The last pinion of a 30 kg servo turns on a fixed, hardened 2 mm axle and drives the output gear. That gear has 33 teeth, module 0.5, profile shift -0.4; the axes are 10.75 mm apart and the ratio is 3.3. At stall the tooth force is 376 N and the torque 1.0 N m; speed is up to 370 rpm.

With heights from the pinion's lower face, the output gear's teeth lie from -0.05 to 3.95. Another gear on the same axle ends at -0.05 and a bush flange begins at 6.5. A wheel 2 mm thick, which brings in the torque, must sit at 4.4 to 6.4 and turn with the pinion; its hole can follow your section. Greased for life. We need 20,000 a year.

Ten teeth at module 0.5 follow from the ratio and the centres. The load is the heaviest in the train: 376 / (3.95 × 0.5) = 190 MPa, which a form factor near 0.3 turns into some 630 MPa at the roots. So it is 16MnCr5, turned, hobbed and case-hardened, with a shift of +0.4 to thicken the roots.

The axle stands still, so the pinion is hollow. A 2.03 mm bore leaves 1.06 mm of steel under the tooth gaps. It is reamed before hardening and has a small lead-in at the lower end.

Length is 6.4 mm, which leaves 0.1 mm under the bush flange. The top 2 mm of the teeth is turned down to 5.2 mm and ground as the wheel's seat. The remaining tooth stubs key the wheel at about 60 MPa, and the 4.4 mm of full teeth below covers the output gear.

The part in CadQuery (millimetres):

```python
"""Third pinion shaft."""

from math import acos, cos, degrees, pi, radians, sin, tan
import cadquery as cq

JOURNAL_D = 2
JOURNAL_PLAY = 0.03
PRESS_METAL = 0.02
SMALL_EDGE = 0.2
SHIFT, BACKLASH, PRESSURE_ANGLE = 0.4, 0.02, 20
THIRD_PINION = (0.5, 10, SHIFT)
THIRD_PINION_L = 6.4
THIRD_FACE = 2
THIRD_STUB = (5.2, 4.5, -PRESS_METAL)


def polar(radius, angle):
    return radius * cos(radians(angle)), radius * sin(radians(angle))


def tip_d(gear):
    module, teeth, shift = gear
    return module * (teeth + 2 + 2 * shift)


def gear_sketch(gear, backlash=BACKLASH):
    """Involute spur teeth, the first on +x."""
    module, teeth, shift = gear
    angle = radians(PRESSURE_ANGLE)
    pitch, tip = module * teeth / 2, tip_d(gear) / 2
    base, root = pitch * cos(angle), tip - 2.25 * module

    def half(radius):
        roll = acos(min(base / radius, 1))
        return degrees((module * (pi / 2 + 2 * shift * tan(angle)) - backlash) / (2 * pitch) + tan(angle) - angle - tan(roll) + roll)

    middle, toe = (3 * base + 2 * tip) / 5, half(base)
    step = 360 / teeth
    sketch = cq.Workplane("XY").moveTo(*polar(root, -toe))
    for at in (k * step for k in range(teeth)):
        sketch = (
            sketch.lineTo(*polar(base, at - toe))
            .threePointArc(polar(middle, at - half(middle)), polar(tip, at - half(tip)))
            .threePointArc(polar(tip, at), polar(tip, at + half(tip)))
            .threePointArc(polar(middle, at + half(middle)), polar(base, at + toe))
            .lineTo(*polar(root, at + toe))
            .threePointArc(polar(root, at + step / 2), polar(root, at + step - toe))
        )
    return sketch.close()


def pinion_body(gear, length, stub, stub_l):
    """A pinion whose teeth are turned down at the upper end to a seat for its wheel, with a lead-in."""
    seat, clear = stub[0] / 2, tip_d(gear)
    waste = (
        cq.Workplane("XZ")
        .polyline([
            (seat - SMALL_EDGE, length),
            (clear, length),
            (clear, length - stub_l),
            (seat, length - stub_l),
            (seat, length - SMALL_EDGE),
        ])
        .close()
        .revolve(360, (0, 0, 0), (0, 1, 0))
    )
    return gear_sketch(gear).extrude(length).cut(waste)


bore = JOURNAL_D + JOURNAL_PLAY
result = (
    pinion_body(THIRD_PINION, THIRD_PINION_L, THIRD_STUB, THIRD_FACE)
    .faces("<Z")
    .workplane(origin=(0, 0, 0))
    .cskHole(bore, bore + 2 * SMALL_EDGE, 90)
)
```
